This upright forms the front of one column in a lifting machine and carries a linear guide. Heights are from the floor.

- It stands on the base at 139.8 mm, above a 45 mm wide rail, held by one M8 bolt from below. A cap lies on it at 1,047 mm, held by one M5.
- Rear face: size 15 guide rail on the centre line, with nine M4 screws at 60 mm pitch from 507.5 mm.
- Inner side, on the right as seen from the front: a panel with M4 screws at 170, 450, 730 and 1,010 mm.
- Outer panel: its cleats lie behind the post, 16.5 mm outboard of centre at 300 and 1,038 mm, and are screwed from the front with M4.
- Front face: a bow handle, two M6 at 875 and 1,015 mm.
- The guide's carriages put a bending couple of about 65 N m on the post.
- Needed: 30 a year.

Every neighbour screws to a flat face, so a plain rectangular bar suits. I saw 45 x 15 mm 6061 flat bar to 907 mm, drill and tap it in a jig, and powder coat it with the threads plugged and the rear face masked, so that the screws still enter and the guide rail lies on bare metal. The 45 mm width matches the rail below and brings both panels flush.

If the bar took the whole 65 N m alone, the section at a handle screw would see 65,000 / ((45 − 6) × 15² / 6) = 44 MPa, and the steel guide rail stiffens it further.

The 15 mm thickness has to hold threads from both faces. The guide's M4 and the handle's M6 threads are each 10 mm deep. At 867.5 and 875 mm two of them pass side by side, with 2.5 mm between them. The floor under the M6 holes is only about 1.5 mm, so drilling depth needs a stop. The M8 thread in the foot is 22 mm deep. The cleat screws pass right through the bar.

CAD program (CadQuery, mm):

```python
"""Right front post."""

import cadquery as cq

T3 = 3.04
T5 = 4.76
PITCH = {2: 0.4, 3: 0.5, 4: 0.7, 5: 0.8, 6: 1, 8: 1.25, 10: 1.5, 12: 1.75, 16: 1.5}
CLEAR = {2: 2.4, 3: 3.4, 4: 4.5, 5: 5.5, 6: 6.6, 8: 9, 12: 13}
PROFILE_W, PROFILE_H = 45, 90
BASE_Z = 45
BASE_TOP = BASE_Z + PROFILE_H
DECK_TOP = BASE_TOP + T5
COLUMN_TOP = 1050
POST_T = 15
POST_TOP = COLUMN_TOP - T3
PANEL_SCREW_Z = (170, 450, 730, 1010)
HANDLE_Z, HANDLE_PITCH = 945, 140
GUIDE_Z0 = 485
GUIDE_PITCH = 60
GUIDE_SCREW_Z = [GUIDE_Z0 + 22.5 + k * GUIDE_PITCH for k in range(9)]
CLEAT, CLEAT_Z = (12, 20, 15), (300, 1038)
CLEAT_X = (PROFILE_W - CLEAT[0]) / 2


def tapped(d, depth, face, points):
    """Tapped holes down from the workplane face, at its local points. depth is the thread's."""
    r, core = d / 2, (d - PITCH[d]) / 2
    floor = depth + 2 * PITCH[d]
    tool = (
        cq.Workplane("XZ")
        .polyline([(0, 0), (r, 0), (r, -depth), (core, -depth), (core, -floor), (0, -floor - 0.6 * core)])
        .close()
        .revolve(360, (0, 0, 0), (0, 1, 0))
        .val()
    )
    return face.pushPoints(points).eachpoint(lambda loc: tool.moved(loc), True)


bottom = cq.Workplane("YX", origin=(0, 0, DECK_TOP))
top = cq.Workplane("XY", origin=(0, 0, POST_TOP))
rear = cq.Workplane("ZX", origin=(0, POST_T / 2, 0))
front = cq.Workplane("XZ", origin=(0, -POST_T / 2, 0))
side = cq.Workplane("YZ", origin=(PROFILE_W / 2, 0, 0))

# ISO 273 clearance holes
cleat_holes = (
    cq.Workplane("XZ")
    .pushPoints([(-CLEAT_X, z) for z in CLEAT_Z])
    .circle(CLEAR[4] / 2)
    .extrude(POST_T, both=True)
)

result = (
    cq.Workplane("XY", origin=(0, 0, DECK_TOP))
    .box(PROFILE_W, POST_T, POST_TOP - DECK_TOP, centered=(True, True, False))
    .cut(tapped(8, 22, bottom, [(0, 0)]))
    .cut(tapped(5, 12, top, [(0, 0)]))
    .cut(tapped(4, 10, rear, [(z, 0) for z in GUIDE_SCREW_Z]))
    .cut(tapped(4, 10, side, [(0, z) for z in PANEL_SCREW_Z]))
    .cut(cleat_holes)
    .cut(tapped(6, 10, front, [(0, HANDLE_Z + k * HANDLE_PITCH / 2) for k in (-1, 1)]))
)
```
